- Draws together a piston made of two end pieces with ring magnets and steel pole washers between them.
- Datum: middle of the piston. The end pieces' outer faces are 61 mm to either side.
- Bores on the rod: 10 mm in end pieces and pole washers, 10.2 mm in magnets. The rod centres the washers.
- An O-ring of 10 x 1.5 mm in each end piece, in a gland 12.3 mm in diameter, seals on the rod against 6.9 bar.
- Outside each end piece: an M8 washer 1.6 mm thick and an M8 nylon-insert nut 9.2 mm high, tightened to 6 N m.
- Free depth beyond each outer face: 13.5 mm.
- It runs through the magnets and must not short their field.
- 600 a year.

Ordinary steel would carry flux straight through the magnets, so the rod is 303 stainless, which also threads cleanly. It is turned from bright bar and ground centreless to 9.96 mm. That leaves 0.04 mm in the washers and gives the O-rings a smooth surface, with 22% squeeze.

Length is 146 mm, or 12 mm past each outer face. Washer and nut need 10.8 mm, so the thread passes right through the nylon, and 1.5 mm of the free depth remains.

The shoulders stop 0.5 mm inside the outer faces. The nuts therefore clamp the piston and never bottom on the rod. A relief of 6.3 mm behind each thread is the weakest section. By torque over 0.2 d, 6 N m pulls about 3.75 kN, which is 120 MPa there.

The model, in FreeCAD:

```python
"""Tie rod."""

import FreeCAD as App
import Part
from FreeCAD import Vector

LEAD_IN = 0.5  # chamfer of bores and spigots
M8 = (8, 1.25)
MAGNETS, MAGNET_T, POLE_T = 4, 8, 4
POLE_PITCH = MAGNET_T + POLE_T
STACK_L = MAGNETS * POLE_PITCH + POLE_T
ROD_HOLE = 10
PISTON_L = 35
WASHER_AT = STACK_L / 2 + PISTON_L
ROD_D, ROD_L = ROD_HOLE - 0.04, 146
ROD_THREAD_L = ROD_L / 2 - WASHER_AT + 0.5  # the shoulders stay just clear of the washers
ROD_RELIEF_D, ROD_RELIEF_W = 6.3, 2.5

end, shoulder = ROD_L / 2, ROD_L / 2 - ROD_THREAD_L
body, crest, root = ROD_D / 2, M8[0] / 2, ROD_RELIEF_D / 2
half = [(body, shoulder - LEAD_IN), (body - LEAD_IN, shoulder), (root, shoulder), (root, shoulder + ROD_RELIEF_W),
        (crest, shoulder + ROD_RELIEF_W), (crest, end - (crest - root)), (root, end), (0, end)]
outline = half + [(r, -z) for r, z in reversed(half)]
points = [Vector(r, 0, z) for r, z in outline]
profile = Part.Face(Part.makePolygon(points + points[:1]))
rod = profile.revolve(Vector(0, 0, 0), Vector(0, 0, 1), 360)

result = rod
Part.show(result)
```
